The face of a robot's vacuum gripper touches taped cartons up to 17 kg and must seal on tape edges, flaps and slightly bowed card. You are designing that face.

It goes on a flat aluminium plate, 292 x 148 mm. From the plate's centre, suction holes of 7 mm lie in five rows 27 mm apart. The first, third and fifth rows have nine holes at 30 mm pitch; the second and fourth have eight, shifted by half a pitch. Twelve M3 screw heads, 5.7 mm wide and 1.7 mm high, stand on the plate, each centred 7 mm from a suction hole.

Allow three times the carton's weight for lifting and braking. The vacuum source reaches 75 kPa. The face wears and is changed on site by the operator. 120 a year, plus spares.

Seventeen kilograms times three is 500 N, and the open area against the card decides the vacuum it takes. With a 22 mm hole over each of the 43 suction holes, the area is 163 cm², so 31 kPa is enough, two fifths of what the source gives.

Twenty millimetres would only just swallow the screw heads: their far edge lies 7 + 2.85 = 9.85 mm from the hole's centre, which leaves 0.15 mm. A pad pressed on by hand strays further than that, and its foam would then lie on some heads and lift there. Twenty-two millimetres leaves 1.15 mm. Between holes at least 8 mm of foam remains, and 9 mm along the long edges, to seal each cell by itself.

Soft foam, 10 mm thick, gives way over tape and flaps. It is self-adhesive, so the operator peels off a worn pad and presses on a new one. The pad has the plate's outline with 3 mm corners. A steel-rule die cuts outline and holes in one stroke, and spares use the same die.

CAD program (build123d, mm):

```python
"""Foam pad."""

from build123d import *

CLEAR = {3: 3.4, 4: 4.5, 5: 5.5, 6: 6.6, 8: 9, 12: 13.5, 16: 17.5, 20: 22}
CELL_PITCH, CELL_ROW = 30, 27
CELLS = [(CELL_PITCH * (k - 4 + row % 2 / 2), CELL_ROW * (row - 2)) for row in range(5) for k in range(9 - row % 2)]
PAD_L, PAD_WIDE, PAD_R, PAD_T, PAD_HOLE = 292, 148, 3, 10, 22  # the holes clear the plate's screw heads by 1.15
length = PAD_L
thickness = PAD_T
hole = PAD_HOLE
places = CELLS
screws = ()

with BuildPart() as piece:
    with BuildSketch():
        RectangleRounded(length, PAD_WIDE, PAD_R)
        for d, some in ((hole, places), (CLEAR[3], screws)):
            if some:
                with Locations(some):
                    Circle(d / 2, mode=Mode.SUBTRACT)
    extrude(amount=thickness)

result = piece.part
```
